Design a router spindle's shaft, 2,000 a year, that turns at 24,000 rpm and holds cutters in ER25 collets, shanks up to 16 mm. Positions run rearward from the front cap's face. The collet socket's mouth is at -38.5 mm, with an M32 x 1.5 nut over it. A dust cover and a locknut, both M35 x 1.5, fill -6 to 9 mm; two 7007C bearings with a 10 mm spacer fill 9 to 47 mm (inner shoulder 42 mm). The rotor core and two rings, all bored 32 mm and shrunk on, fill 70 to 198 mm. Two 7205C bearings sit at 233 to 263 mm (shoulder 31 mm), then a 12 mm long M25 x 1.5 locknut. The cutter loads it at -85.5 mm with 500 N sideways and 500 N in plunge; torque is 2.2 N m. The operator holds it with a wrench while tightening the nut.

Every neighbour has to slide on from an end, so the diameters fall away from one 42 mm shoulder: 35, 33 and 32 mm toward the nose, 32, 31 and 25 mm toward the rear.

The socket wears and must run true. I use 42CrMo4, turned and milled, nitrided for a hard skin with little distortion, then ground. The journals are 35.006 and 25.003 mm at most, a light press for the bearings. The rotor seat is 32.04 mm, 0.04 mm over its bores. Reliefs beside each shoulder let the grinding wheel run out, and 10 degree leads start the bearings straight.

The taper is 8 degrees a side. Behind it an 18 mm bore reaches 45 mm from the mouth, to clear a 16 mm shank. Two flats, 30 mm across, lie between the nut's thread and the dust cover for the wrench.

The thread relief is 29.7 mm outside and 21 mm inside, and bends at 500 × 61 / 1,920 = 16 N/mm², which is low for this steel.

The part in build123d (millimetres):

```python
"""Shaft. z = 0 lies in the front cap's face. DIN 6499 ER25 chuck, M32 x 1.5; journals for 7007C and 7205C."""

from math import radians, tan
from build123d import *

LEAD_IN = 1
RELIEF_W, RELIEF_DEEP = 2.5, 0.3  # run-out for threading tool and grinding wheel
THREAD_DEEP = 1.15
SHRINK = 0.04
FRONT_FIT, REAR_FIT = 0.006, 0.003  # over the bore that is marked on each P4 pair; the rings still grip at full speed
ER_MOUTH = 25
ER_ANGLE = 8
ER_GAUGE = 11.7
ER_TAPER = 2 * tan(radians(ER_ANGLE))
NUT_AT = -50.5
NOSE_THREAD, NOSE_THREAD_L, COLLET_SUNK = 32, 14, 0.3
COLLET_AT = NUT_AT + COLLET_SUNK
MOUTH_AT = COLLET_AT + ER_GAUGE
DUST_AT = -6
DUST_L = 7
LOCKNUT_L = 8
LOCKNUT_AT = DUST_AT + DUST_L
FRONT_BORE = 35
FRONT_W = 14
FRONT_INNER_D = 42
SPACER_L = 10
REAR_BORE = 25
REAR_W = 15
REAR_INNER_D = 31
REAR_NUT_L = 12
JOURNAL_LEAD = 10  # degrees
FRONT_AT, REAR_AT = LOCKNUT_AT + LOCKNUT_L, 233
SHOULDER_AT, REAR_NUT_AT = FRONT_AT + 2 * FRONT_W + SPACER_L, REAR_AT + 2 * REAR_W
NOSE_D, FLATS, FLATS_END_AT = 33, 30, -11
SHANK_ROOM_D, SHANK_ROOM_DEEP = 18, 45  # room for the cutter's shank
CENTRE_D, TAIL_AT = 5, REAR_NUT_AT + REAR_NUT_L + 2
NOSE_AT = MOUTH_AT + NOSE_THREAD_L + RELIEF_W
CORE_AT = 84
CORE_L = 100
ROTOR_BORE = 32
BALANCE_L = 14
ROTOR_AT, ROTOR_END_AT = CORE_AT - BALANCE_L, CORE_AT + CORE_L + BALANCE_L


def half_section(*corners):
    """The sketch of a turned piece. A corner is (diameter, z) or (diameter, z, chamfer)."""
    with BuildSketch(Plane.XZ) as sketch:
        Polygon(*[(d / 2, z) for d, z, *_ in corners], align=None)
        for d, z, size in (corner for corner in corners if len(corner) == 3):
            chamfer(sketch.vertices().sort_by_distance((d / 2, z))[0], size)
    return sketch.sketch


def groove(d_from, d_floor, d_to, z, width=RELIEF_W):
    """The corners of a groove from z on; a negative width runs toward the nose."""
    return [(d_from, z), (d_floor, z), (d_floor, z + width), (d_to, z + width)]


front, seat, rear = FRONT_BORE + FRONT_FIT, ROTOR_BORE + SHRINK, REAR_BORE + REAR_FIT
floor, lead = MOUTH_AT + SHANK_ROOM_DEEP, 2 * LEAD_IN * tan(radians(JOURNAL_LEAD))
with BuildPart() as shaft:
    revolve(half_section(
        (ER_MOUTH, MOUTH_AT), (NOSE_THREAD, MOUTH_AT, LEAD_IN),
        *groove(NOSE_THREAD, NOSE_THREAD - 2 * THREAD_DEEP, NOSE_D, NOSE_AT - RELIEF_W),
        (NOSE_D, DUST_AT), (FRONT_BORE, DUST_AT + LEAD_IN),
        *groove(FRONT_BORE, FRONT_BORE - 2 * THREAD_DEEP, front - lead, FRONT_AT + LEAD_IN - RELIEF_W), (front, FRONT_AT + 2 * LEAD_IN),
        *groove(front, FRONT_BORE - 2 * RELIEF_DEEP, FRONT_INNER_D, SHOULDER_AT - RELIEF_W),
        *groove(FRONT_INNER_D, ROTOR_BORE - 2 * RELIEF_DEEP, seat, ROTOR_AT),
        (seat, ROTOR_END_AT), (REAR_INNER_D, ROTOR_END_AT + 2 * LEAD_IN),
        *groove(REAR_INNER_D, REAR_BORE - 2 * RELIEF_DEEP, rear, REAR_AT),
        (rear, REAR_NUT_AT - 2 * LEAD_IN), *groove(rear - lead, REAR_BORE - 2 * THREAD_DEEP, REAR_BORE, REAR_NUT_AT - LEAD_IN),
        (REAR_BORE, TAIL_AT, LEAD_IN), (CENTRE_D, TAIL_AT), (0, TAIL_AT - CENTRE_D / 2 / tan(radians(30))),
        (0, floor), (SHANK_ROOM_D, floor), (SHANK_ROOM_D, MOUTH_AT + (ER_MOUTH - SHANK_ROOM_D) / ER_TAPER)), Axis.Z)
    with Locations((0, 0, NOSE_AT)), PolarLocations(FLATS / 2, 2):
        Box(NOSE_D, NOSE_D, FLATS_END_AT - NOSE_AT, align=(Align.MIN, Align.CENTER, Align.MIN), mode=Mode.SUBTRACT)

result = shaft.part
```
